The electronics of an underwater vehicle live in this housing, and the crew wants to see inside for water before each dive. Taking each end face as datum, a piston 99.84 mm in diameter enters 24 mm, with two 3.5 mm O-rings between 9.5 and 20.3 mm deep; ahead of them a 101.2 mm collar, 5.3 mm long, has half a groove for a 2 mm locking cord, 2 to 4.4 mm deep, which is fed in from outside. The pistons' lips are 300 mm apart and bear on the ends. A 4 mm pin at 54 mm radius, which reaches 2.5 mm past the end face, must fix the rear piston's angle, opposite the cord's entry. Rubber-lined cradles grip a 114 mm outside diameter. At 100 m the sea brings 1.0 MPa, and 7.9 kN along the axis. 150 a year.

Seeing inside calls for clear plastic, and cast acrylic tube machines well. The middle keeps a 99 mm bore, so the wall is 7.5 mm. As an endless tube it collapses at 2 × 2,800/(1 − 0.37²) × (7.5/106.5)³ = 2.3 MPa, against 1.0. The end faces bear the axial force with about 4.7 MPa.

Only the last 26 mm at each end are bored to 100 H7, smooth for the O-rings. The first 5.5 mm open to 101.4 mm, so the rings pass the cord's groove without touching it; a 15° cone then squeezes them gently.

The groove is 1.1 mm deep and takes half of the cord. A notch at each end, 14 mm wide and 5 mm deep, lets the cord in and takes a blade to start the piston out. Opposite it a 4.2 mm notch fits the pin. Both stop well short of the O-rings.

CAD program (CadQuery, mm):

```python
"""Upper tube."""

import math
import cadquery as cq

BREAK = 0.5  # chamfer on turned edges
SIDES = (1, -1)  # the tube's own +x side, with the cord's notches, and its -x side, with the pin's
NOTCH_W, NOTCH_DEPTH = 14, 5  # in a tube's ends: the locking cord goes in there, and a flat blade starts the piston out
KEY_D = 4
TUBE_D, BORE, LENGTH, FAR_NOTCH = 114, 100, 300, KEY_D + 0.2
RAW_BORE_LESS, SEAT_L, LEAD_IN_ANGLE = 1, 26, 15
MOUTH_STEP = 0.7
MOUTH_L = 5.5
LOCK_GROOVE = (-2, -4.4)
LOCK_DEPTH = 1.1


def tube_section():
    """At each end: the mouth with the cord's groove, a lead-in, and the seals' seat, which is bored H7."""
    outer, seat, raw = TUBE_D / 2, BORE / 2, (BORE - RAW_BORE_LESS) / 2
    mouth, (near, far) = seat + MOUTH_STEP, (-z for z in LOCK_GROOVE)
    end = [(raw, SEAT_L + 1), (seat, SEAT_L), (seat, MOUTH_L + MOUTH_STEP / math.tan(math.radians(LEAD_IN_ANGLE))), (mouth, MOUTH_L),
           (mouth, far), (mouth + LOCK_DEPTH, far), (mouth + LOCK_DEPTH, near), (mouth, near), (mouth, BREAK), (mouth + BREAK, 0), (outer - BREAK, 0), (outer, BREAK)]
    return end + [(r, LENGTH - z) for r, z in reversed(end)]


def tube_notches(side):
    """The notches in both ends of a tube, on its +x side (1) or its -x side (-1)."""
    width = NOTCH_W if side > 0 else FAR_NOTCH
    return (
        cq.Workplane("YZ")
        .pushPoints([(0, -NOTCH_DEPTH / 2), (0, LENGTH + NOTCH_DEPTH / 2)])
        .rect(width, 3 * NOTCH_DEPTH)
        .extrude(side * TUBE_D)
        .edges("|X")
        .fillet(3.5 if width == NOTCH_W else 2)
    )


tube = cq.Workplane("XZ").polyline(tube_section()).close().revolve(360, (0, 0, 0), (0, 1, 0))
for side in SIDES:
    tube = tube.cut(tube_notches(side))

result = tube
```
